Design the first of three phase windings for a four-pole motor cooled by oil, with 231 V across it and 8.3 A through it; the stator is 140 mm long with 36 slots, whose insulation stands out 5 mm at each end; this phase has four groups of three neighbouring slots, 90° apart, and its first slot lies 12° above the horizontal. It is drawn in before the other two, whose coil ends need the room up to 77 mm from the axis, while the earthed casing has a radius of 91 mm (88 mm at a shoulder that one end must pass) and its end castings begin 121 mm from the stator's middle. At the terminal end two leads are welded on, 37° above the horizontal and clear of the oil, and a 15 mm long thermal protector is bound to a coil 23° below the horizontal; the yearly need is 1,500.

Three phases must share the space at the stator's ends, so this one, drawn in first, is laid outermost. Its coil ends flare outward over 10 mm and form a ring from 77.5 to 86 mm radius; the corners of the coils' straight legs stand out to 86.9 mm. That leaves 0.5 mm to the next phase's room, enough for a sheet of 0.4 mm insulating paper, 4.1 mm to the casing, and 1.1 mm where one end passes the shoulder.

Six copper coils in series fill the twelve slots. Four span seven slots and two span nine; each wide coil arches 11 mm higher over a narrow one. The others lie end to end round the ring, so no coil ends cross and one layer 8.5 mm deep is enough. The highest coils reach 111 mm from the middle.

The crossovers and both tails are at the terminal end. Each tail rises from its coil and bends to run along it, so the weld to its lead can lie flat and be tied down. Where the protector sits, its binding draws the coil in by 0.25 mm.

CAD program (build123d, mm):

```python
"""Phase U winding.

Origin on the stator's axis, in its middle; the terminal (rear) end faces -z.
The phase's first slot lies on +x, which is fitted 12 degrees above the horizontal.
The angles of the protector's and the joints' seats count from a line 30 degrees below that slot.
"""

import math
from build123d import *

stack_length = 140
slot_count = 36
tooth_width = 4.4
slot_start = 56.3
slot_centre = 71
liner_thickness, liner_overhang = 0.25, 5
wedge_thickness, wedge_leg, wedge_bend = 0.35, 4.5, 0.4  # a U of film, whose legs lap inside the liner
pole_pairs, belt_slots = 2, 3
phase_coils = ((2, 9, 0), (1, 10, 1), (11, 18, 0))  # under each pair of poles: a coil's two slots, and how many coils it arches over
phases = {"U": 3, "V": 9, "W": 15}  # first slot
coil_bore, coil_depth, coil_width, coil_corner, tier_gap = 115, 8.5, 12, 2, 1.5
coil_flare, coil_leg, coil_bend, coil_rise, crossover_d = 10, 1, 2, 11, 3
lacing_thickness = 0.4
protector_size = (15, 6.4, 3.4)
protector_corner = 1.2
protector_sleeve = 0.3
binding_width, binding_thickness = 15, 0.25
joint_sleeve_d = 4
joint_sleeve_length = 24
joint_inset = 1
coil_tail_d = 2
coil_tail_bend = 3
protector_seats = {"U": (-5, 1), "V": (55, 1), "W": (115, -1)}
joint_seats = {"U": (55, 1), "V": (145, -1), "W": (25, 1)}
slot_end_z = stack_length / 2 + liner_overhang
tier_z = slot_end_z + coil_flare
low_coil_z = tier_z + coil_leg + coil_bend + coil_width
coil_end_z = low_coil_z + coil_rise


def tan(degrees):
    return math.tan(math.radians(degrees))


def polar(radius, degrees, z=0):
    return Vector(radius * math.cos(math.radians(degrees)), radius * math.sin(math.radians(degrees)), z)


def spaced(count, start=0):
    return [start + 360 * k / count for k in range(count)]


def outline(*corners, plane=Plane.XY):
    """A sketch through corners (u, v), or (u, v, radius) where one is rounded."""
    with BuildSketch(plane) as sketch:
        with BuildLine():
            Polyline(*[c[:2] for c in corners], close=True)
        make_face()
        for u, v, *radius in corners:
            if radius:
                fillet(sketch.vertices().sort_by_distance((u, v, 0))[0], radius[0])
    return sketch.sketch


def half_section(*corners):
    """Half the section of a round piece, through corners (r, z)."""
    return outline(*corners, plane=Plane.XZ)


def slot_half_width(inset, x):
    lean = 180 / slot_count
    return x * tan(lean) - (tooth_width / 2 + inset) / math.cos(math.radians(lean))


def slot_shape(inset, start, z=0):
    """A stator slot along +x from start outward, less inset all round; the teeth between are parallel."""
    lean, half = 180 / slot_count, slot_half_width(inset, start)
    radius = slot_centre * math.sin(math.radians(lean)) - tooth_width / 2 - inset
    centre = Vector(slot_centre, 0, z)
    corners = [centre + polar(radius, 90 + lean), Vector(start, half, z), Vector(start, -half, z), centre + polar(radius, -90 - lean)]
    sides = [Edge.make_line(a, b) for a, b in zip(corners, corners[1:])]
    return Face(Wire([*sides, Edge.make_three_point_arc(corners[-1], centre + (radius, 0, 0), corners[0])]))


def wedge_section():
    """A cap that lies on the tooth tips of the slot along +x."""
    lean = 180 / slot_count
    leg, inward = polar(1, lean), polar(wedge_thickness, lean - 90)
    heel = Vector(slot_start, slot_half_width(liner_thickness, slot_start))
    instep = Vector(slot_start + wedge_thickness, slot_half_width(liner_thickness + wedge_thickness, slot_start + wedge_thickness))
    tip = heel + leg * wedge_leg
    outside, inside = [(heel.X, heel.Y, wedge_bend + wedge_thickness), (tip.X, tip.Y)], [(tip.X + inward.X, tip.Y + inward.Y), (instep.X, instep.Y, wedge_bend)]
    return outline(*outside, *inside, *[(x, -y, *radius) for x, y, *radius in reversed(outside + inside)])


def wire_room():
    """The section that liner and cap leave for the wire."""
    capped = wedge_section().bounding_box().max.X
    with BuildSketch() as room:
        add(slot_shape(liner_thickness + wedge_thickness, slot_start + wedge_thickness))
        fillet(room.vertices().group_by(Axis.X)[0], wedge_bend)
        add(slot_shape(liner_thickness, capped))
    return room.sketch


slot_pitch = 360 / slot_count
tier_radius = {phase: (coil_bore + coil_depth) / 2 + k * (coil_depth + tier_gap) for k, phase in enumerate(reversed(phases))}


def coil(radius, slots, level):
    """The room of one coil that spans so many slots, about +x: it flares from the slot to its tier, and arches over to the other side."""
    side, lead, bend_z = slots * slot_pitch / 2, coil_bend + coil_width / 2, tier_z + coil_leg + level * coil_rise
    arch = side - math.degrees(math.atan2(lead, radius))
    with BuildSketch(Plane.XY.offset(tier_z)) as leg:
        with Locations(Rot(0, 0, arch) * Pos(radius, lead)):
            RectangleRounded(coil_depth, coil_width, coil_corner)
    with BuildSketch(Plane.XZ) as crown:
        with Locations((radius, bend_z + lead)):
            RectangleRounded(coil_depth, coil_width, coil_corner)
    with BuildPart() as room:
        extrude(wire_room().rotate(Axis.Z, side), slot_end_z, dir=(0, 0, 1))
        loft([slot_shape(liner_thickness, slot_start + wedge_thickness, slot_end_z).rotate(Axis.Z, side), leg.sketch.face()], ruled=True)
        extrude(leg.sketch, bend_z - tier_z)
        revolve(crown.sketch.rotate(Axis.Z, arch), Axis((0, 0, bend_z), -polar(1, arch)), 90)
        revolve(crown.sketch, Axis.Z, arch)
        mirror(about=Plane.XZ)
        mirror(about=Plane.XY)
    return room.part


def on_coil_end(radius, angle, side, z):
    """A place on the rear coil ends, with x pointing that way round and z away from the core."""
    return Location(Plane(polar(radius, angle, -z), x_dir=polar(side, angle + 90), z_dir=(0, 0, -1)))


stitch_z, protector_top = coil_end_z + lacing_thickness, low_coil_z + protector_size[2] + 2 * protector_sleeve
lead_joints = {
    f"{phase}{k}": on_coil_end(tier_radius[phase] - joint_inset + side * joint_sleeve_d / 2, *seat, stitch_z + joint_sleeve_d / 2)
    for phase, seat in joint_seats.items() for k, side in ((1, 1), (2, -1))
}


def coil_tail():
    """An end of the winding's wire: it rises from its coil, and runs to the weld at the origin."""
    root = -joint_sleeve_length / 2 - coil_tail_bend
    with BuildPart() as tail:
        with BuildLine(Plane.XZ):
            FilletPolyline((0, 0), (root, 0), (root, -2 * coil_tail_bend), radius=coil_tail_bend)
        with BuildSketch(Plane.YZ):
            Circle(coil_tail_d / 2)
        sweep()
    return tail.part


def binding(phase, beyond=0):
    """Glass tape, wound tight round a protector and the coil that it lies on; it draws the coil in, and keeps the oil spray off the capsule."""
    radius, foot, top = tier_radius[phase], coil_width - low_coil_z - binding_thickness, -protector_top
    inner, outer = [radius + side * (coil_depth / 2 - binding_thickness) for side in (-1, 1)]
    soft, hard, span = coil_corner - binding_thickness, protector_corner + protector_sleeve, math.degrees(binding_width / radius)
    bound = half_section((inner, foot, soft), (outer, foot, soft), (outer, top, hard), (inner, top, hard))
    with BuildPart() as tape:
        section = offset(bound, binding_thickness + beyond, mode=Mode.PRIVATE) - bound
        revolve(section.rotate(Axis.Z, protector_seats[phase][0] - span / 2), Axis.Z, span)
    return tape.part


phase = "U"

stator = Rot(0, 0, -phases[phase] * slot_pitch)
with BuildSketch(Plane.XZ) as wire:
    with Locations((tier_radius[phase], -tier_z - coil_leg)):
        Circle(crossover_d / 2)
with BuildPart() as winding:
    for go, back, level in phase_coils:
        with PolarLocations(0, pole_pairs, (go + back) * slot_pitch / 2):
            add(coil(tier_radius[phase], back - go, level))
    for angle in spaced(2 * pole_pairs):
        revolve(wire.sketch.rotate(Axis.Z, angle), Axis.Z, (belt_slots - 1) * slot_pitch)
    with Locations(*[stator * lead_joints[f"{phase}{k}"] for k in (1, 2)]):
        add(coil_tail())
    add(stator * binding(phase, binding_thickness), mode=Mode.SUBTRACT)

result = winding.part
```
